At each end of a linear stage's travel, this piece holds a polyurethane buffer, 6 mm in diameter on an M2 stud 5 mm long, against a runaway table that pushes it outward with 500 N. It stands at the stage's left side against the base's end, in a notch 15.9 mm wide with two M2 threads 3.8 mm above the mounting face, 4.2 mm either side of the block's middle; the buffer's axis is 11.2 mm up and 5.5 mm from the middle, toward the stage's centre, so it changes hands between the two ends. The table's wings pass 15 mm above the mounting face. The need is 400 a year, for dry rooms.

A second threaded hole for the buffer, mirrored about the middle, lets one piece serve both ends. The block is milled from 6061, tumbled and anodised, 15.6 x 5 x 14 mm. That leaves 0.3 mm in the notch and 1 mm under the wings.

The 500 N acts 7.4 mm above the screws and bends the block with 3.7 N·m. At the section through the screw holes that gives about 120 MPa, against a yield of some 275.

The 5 mm thickness also takes the stud's whole thread. The screw heads sink into counterbores 2.2 mm deep, with 2.8 mm of metal under them. Tipping about its lower edge, the block loads both screws with 500 x 11.2 / 3.8 = 1470 N together, more on the one nearer the buffer, so they must be high-strength.

The part in CadQuery (millimetres):

```python
"""Stop block. Its back lies on y = 0. It is symmetrical, so one piece serves both ends."""

import cadquery as cq

SEAT_Z = 8.2
SHOULDER_Z = 14
RAIL_H = 6
GUIDE_Z = SEAT_Z + RAIL_H / 2
BLOCK_W, BLOCK_T, BLOCK_CORNER, BLOCK_EDGE = 15.6, 5, 1, 0.2
BLOCK_SCREW_X, BLOCK_SCREW_Z, BLOCK_CBORE_D, BLOCK_CBORE_H = 4.2, 3.8, 4.5, 2.2
BUFFER_X = 5.5
M2_CLOSE, M2_CLEAR = 2.2, 2.4

front = cq.Workplane("XZ", origin=(0, -BLOCK_T, 0))

block = (
    cq.Workplane("XZ")
    .box(BLOCK_W, SHOULDER_Z, BLOCK_T, centered=(True, False, False))
    .edges("|Z and <Y")
    .chamfer(BLOCK_CORNER)
    .edges("|X and <Y")
    .chamfer(BLOCK_EDGE)
)
block = (
    block.copyWorkplane(front)
    .pushPoints([(side * BLOCK_SCREW_X, BLOCK_SCREW_Z) for side in (-1, 1)])
    .cboreHole(M2_CLOSE, BLOCK_CBORE_D, BLOCK_CBORE_H)
    .faces("<Y")
    .edges("%CIRCLE")
    .chamfer(BLOCK_EDGE)
)
block = (
    block.copyWorkplane(front)
    .pushPoints([(side * BUFFER_X, GUIDE_Z) for side in (-1, 1)])
    .cskHole(2, M2_CLEAR, 90)
)

result = block
```
